Inside the narrow end of a thin conical lampshade, this part passes a nut's clamping force to the sheet. From the shade's inner end face, which is flat for 14.5 mm across and then rounds off with a 1.2 mm corner radius, the wall opens at 28.7° to the axis; an M10 × 1 stud stands in the centre, and on top of this part come a toothed washer 18 mm across and a 14 mm hexagon nut that a socket wrench must reach. It stays hidden in a dry, slightly warm place, and 3,000 are needed a year.

The 18 mm washer cannot lie on a 14.5 mm flat, and a socket for the nut would foul the cone. A solid spacer 5 mm high cures both: at that height the cone is wide enough for a top face of about Ø20.5, and a socket clears the wall.

The side follows the cone with 0.15 mm of gap, so the seat centres itself roughly but bears only on the end face. A 1 mm chamfer at the bottom keeps it off the shade's corner radius, and a 0.5 mm upright band at the top avoids a sharp edge. The hole is 10.4 mm, free on the stud.

It is a simple turned ring that is neither brazed nor seen, so free-cutting steel 11SMnPb30 suits it. It is tumbled, then zinc plated against rust.

The model, in OpenSCAD:

```openscad
// Shade seat. Backs the shade's small end, and lifts the nut to where a socket fits.

$fn = 96;

THREAD_CLEAR = 10.4;  // holes that pass the lamp thread
EDGE = 0.5;  // height of the upright band at the top
CONE_HALF = 28.7;
SHADE_T = 0.4;
TIP_H = 15;
SEAT_H = 5;
SEAT_GAP = 0.15;
SEAT_CHAMFER = 1;
SLOPE = tan(CONE_HALF);
SEAT_Z = TIP_H + SHADE_T;
eps = 0.01;

// Radius of the shade's cone, or of one that lies by inset within it.
function cone_r(z, inset = 0) = z * SLOPE - inset / cos(CONE_HALF);

inset = SHADE_T + SEAT_GAP;

module seat() {
    difference() {
        rotate_extrude()
            polygon([
                [0, 0],
                [cone_r(SEAT_Z, inset) - SEAT_CHAMFER, 0],
                [cone_r(SEAT_Z + SEAT_CHAMFER, inset), SEAT_CHAMFER],
                [cone_r(SEAT_Z + SEAT_H - EDGE, inset), SEAT_H - EDGE],
                [cone_r(SEAT_Z + SEAT_H - EDGE, inset), SEAT_H],
                [0, SEAT_H],
            ]);
        translate([0, 0, -eps])
            cylinder(d = THREAD_CLEAR, h = SEAT_H + 2 * eps);
    }
}

seat();
```
